Design the standing half of a dry scroll pump, 3,000 a year. Datum: where the shaft's axis meets its rear face, y up; mm.
- Moving plate: 102 across; gas enters past its rim.
- Moving wall: 2.4 thick, 18 high, orbit radius 2.5, flank gap 0.075. Centreline: 18 quarter circles about the corners of a 2.5 square, radii 5 to 47.5 in steps of 2.5, from (1.25, −3.75), anticlockwise from behind.
- Tip seal 1.35 × 1.5 on 1.5 foam, squeezed a third; tip gap 0.15.
- Frame: bore 112, O-ring 114 × 2, M5×40 at (±56, ±34), 5 mm dowels at (49, 43.5) and (−49, −43.5), standing 19 out of it.
- Exhaust: G1/4, front face, y = −55.
- Outlet check valve and start-up relief valve: G1/8, sealing 22 deep.
- Ballast: G1/8 stud 12 long, seat y = 64, 26 ahead of the datum.
- Cowl: M4 in front at (±54.5, 45.5) and (±54.5, −52).
- Fan air meets the front; about 70 °C.

Spiral, seal groove and dowel holes must agree within hundredths, so I mill them in one set-up from 6061-T6. Hard anodising of 25 µm then gives the floor a wearing surface.

The channel is 2.4 + 5 + 2 × 0.1 = 7.6 mm wide, and the coating closes the gap to 0.075. A 2.4 mm wall remains between turns. Its groove, 1.5 × 2.35, leaves 1 mm for the squeezed foam and lips of only 0.45 mm.

The block is 44 mm thick. Ahead of the channel, a drilled spine 26 mm from the rear face leads gas from the centre down to the check valve and forward to the exhaust. The relief valve opens into the same spine from one turn further out, so one passage serves both.

Slots 8 wide and 13 deep leave 3.5 mm fins in the fan's air. The second dowel hole is a slot pointing at the first, so errors of spacing don't bind.

The part in CadQuery (millimetres):

```python
"""Fixed scroll."""

import math
import cadquery as cq

AXIS_Z = 97


def corners(x, y):
    return [(x, y), (-x, y), (-x, -y), (x, -y)]


def slope(degrees):
    return math.tan(math.radians(degrees))


THROW = 2.5
PITCH = 10
FLANK_GAP = 0.1
WRAP_H = 18
WALL_T = PITCH / 2 - THROW - FLANK_GAP
CHANNEL_W = PITCH - WALL_T
FIRST_R, PHASE = PITCH / 2, 270  # radius and start angle of the innermost quarter turn
CHANNEL_END = 19.2
GROOVE_RUN = (1, 17.5)
GROOVE_W = 1.5
GROOVE_H = 2.35
FIXED_T = 44
FIXED_W = 122
FIXED_TOP = 64
FIXED_BOTTOM = -72
FIXED_R = 14
FIN_H, FIN_GAP, FIN_SLOTS = 13, 8, (16, 27.5, 39)
RELIEF_X, RELIEF_Y, RELIEF_H = 47, 39.5, 16  # room for the screw heads
BOLTS = corners(56, 34)
DOWELS = corners(49, 43.5)[::2]
DOWEL_HOLE = 19.8
DOWEL_SLOT = (6, 5.04)
DRILLING_Z, DRILLING_D, OUTLET_D, BYPASS_D, EXHAUST_D, BALLAST_D, ORIFICE_D = -26, 5.2, 4.5, 3, 6, 4, 2
OUTLET_Y, BYPASS_Y, BALLAST_Y = -3 / 8 * PITCH, -11 / 8 * PITCH, 15 / 8 * PITCH  # in the middle of the channel
EXHAUST_Y, PORT_DEPTH, PORT_TAP, BALLAST_TAP = -55, 11.5, 9.5, 13.5
MAIN_RING = 114
GLAND_W = 2.7
GLAND_H = 1.5
G18 = (9.728, 0.907, 10)
G14 = (13.157, 1.337, 13)
PORT_GLAND = 1.15
PORT_ROOM = 3.6
PLUG_TAP = 7.5
VALVE_DEPTH = 22
WELLS = [(y, z) for y in (54.5, -54.5) for z in (142.5, 45)]


def polar(r, degrees):
    a = math.radians(degrees)
    return cq.Vector(r * math.cos(a), r * math.sin(a), 0)


def spiral(start, end, side=0, phase=PHASE):
    """Start, middle and end of each arc of the spiral; side moves it outward."""
    arcs = []
    for k in range(int(start), math.ceil(end)):
        centre = polar(PITCH / 8 * math.sqrt(2), 135 + phase + 90 * k)
        a, b = max(k, start), min(k + 1, end)
        arcs.append([centre + polar(FIRST_R + k * PITCH / 4 + side, phase + 90 * t) for t in (a, (a + b) / 2, b)])
    return arcs


def band(start, end, width, phase=PHASE):
    """A strip along the spiral, with round ends."""
    outer, inner = spiral(start, end, width / 2, phase), spiral(start, end, -width / 2, phase)

    def round_end(a, b):
        half = (a - b) * 0.5
        return (a + b) * 0.5 + cq.Vector(-half.y, half.x, 0)

    first, last = outer[0][0], inner[-1][2]
    strip = cq.Workplane("XY").moveTo(first.x, first.y)
    for _, middle, stop in outer:
        strip = strip.threePointArc(middle, stop)
    strip = strip.threePointArc(round_end(outer[-1][2], last), last)
    for stop, middle, _ in reversed(inner):
        strip = strip.threePointArc(middle, stop)
    return strip.threePointArc(round_end(inner[0][0], first), first).close()


def turned(profile):
    """A solid of revolution about z, from (diameter, z) points."""
    return (
        cq.Workplane("XZ")
        .polyline([(d / 2, z) for d, z in profile])
        .close()
        .revolve(360, (0, 0, 0), (0, 1, 0))
    )


def ring(inner, outer, z0, z1):
    return turned([(inner, z0), (outer, z0), (outer, z1), (inner, z1)])


def drilled(d, depth):
    """A drilled hole with its point, down from z = 0."""
    return turned([(0, 0), (d, 0), (d, -depth), (0, -depth - d / 2 * slope(20))])


def tapped(d, pitch, depth, spare=2):
    """A blind tapped hole, down from z = 0."""
    core = d - pitch
    return turned([(0, 0), (d, 0), (d, -depth), (core, -depth), (core, -depth - spare), (0, -depth - spare - core / 2 * slope(20))])


def port(thread, depth, floor):
    """A tapped port with a flat floor and a gland for its O-ring, down from z = 0."""
    d, pitch, bore = thread
    core = round(d - pitch, 1)
    return turned([(0, 0), (bore + PORT_ROOM, 0), (bore + PORT_ROOM, -PORT_GLAND), (d, -PORT_GLAND), (d, -depth), (core, -depth), (core, -floor), (0, -floor)])


def facing(tool, origin, normal):
    """The tool, moved to a face with the given outward normal."""
    place = cq.Location(cq.Plane(origin=origin, normal=normal))
    return cq.Workplane(obj=tool.val().moved(place))


def fixed_blank():
    return (
        cq.Workplane("XY")
        .center(0, (FIXED_TOP + FIXED_BOTTOM) / 2)
        .rect(FIXED_W, FIXED_TOP - FIXED_BOTTOM)
        .extrude(-FIXED_T)
        .edges("|Z")
        .fillet(FIXED_R)
    )


def fin_slots():
    return (
        cq.Workplane("XY", origin=(0, 0, -FIXED_T))
        .pushPoints([(s * x, 0) for x in FIN_SLOTS for s in (1, -1)])
        .rect(FIN_GAP, 2 * FIXED_W)
        .extrude(FIN_H)
    )


def fixed_reliefs():
    return (
        cq.Workplane("XY", origin=(0, 0, -FIXED_T))
        .rarray(2 * RELIEF_X + 26, 1, 2, 1)
        .rect(26, 2 * RELIEF_Y)
        .extrude(RELIEF_H)
        .edges("|Z")
        .fillet(FIN_GAP / 2 + 0.5)
    )


def dowel_slot():
    """The second dowel of a pair stands in a slot that points at the first."""
    x, y = DOWELS[1]
    return cq.Workplane("XY").center(x, y).slot2D(*DOWEL_SLOT, angle=math.degrees(math.atan2(y, x)))


scroll = (
    fixed_blank()
    .cut(fin_slots())
    .cut(fixed_reliefs())
    .cut(band(0, CHANNEL_END, CHANNEL_W).extrude(-WRAP_H))
    .cut(band(*GROOVE_RUN, GROOVE_W, PHASE + 180).extrude(-GROOVE_H))
    .cut(ring(MAIN_RING, MAIN_RING + 2 * GLAND_W, -GLAND_H, 0))
    .cut(cq.Workplane("XY").pushPoints(BOLTS).circle(5.5 / 2).extrude(-FIXED_T))
    .cut(drilled(5, DOWEL_HOLE).translate((*DOWELS[0], 0)))
    .cut(dowel_slot().extrude(-DOWEL_HOLE))
)
for y, z in WELLS:
    scroll = scroll.cut(facing(tapped(4, 0.7, 10), (y, z - AXIS_Z, -FIXED_T), (0, 0, -1)))

# The gas leaves the centre, runs down the spine, lifts the check valve and turns forward to the exhaust port
scroll = scroll.cut(drilled(OUTLET_D, -DRILLING_Z).translate((0, OUTLET_Y, 0)))
for tool in (port(G18, PLUG_TAP, VALVE_DEPTH), drilled(DRILLING_D, OUTLET_Y - FIXED_BOTTOM + 1)):
    scroll = scroll.cut(facing(tool, (0, FIXED_BOTTOM, DRILLING_Z), (0, -1, 0)))
for tool in (port(G14, PORT_TAP, PORT_DEPTH), drilled(EXHAUST_D, FIXED_T + DRILLING_Z)):
    scroll = scroll.cut(facing(tool, (0, EXHAUST_Y, -FIXED_T), (0, 0, -1)))

# At a high inlet pressure the pockets blow off into the spine one turn before the centre, which halves the work
for tool in (port(G18, PLUG_TAP, VALVE_DEPTH), drilled(BYPASS_D, FIXED_T - WRAP_H + 1)):
    scroll = scroll.cut(facing(tool, (0, BYPASS_Y, -FIXED_T), (0, 0, -1)))

# Gas ballast, into a half-compressed pocket; the port also takes the G1/8 stud, 8 long (ISO 1179), of a filter with a metering jet
scroll = scroll.cut(drilled(ORIFICE_D, -DRILLING_Z - 1).translate((0, BALLAST_Y, 0)))
for tool in (port(G18, BALLAST_TAP, BALLAST_TAP + 2), drilled(BALLAST_D, FIXED_TOP - BALLAST_Y + 1.5)):
    scroll = scroll.cut(facing(tool, (0, FIXED_TOP, DRILLING_Z), (0, 1, 0)))

result = scroll
```
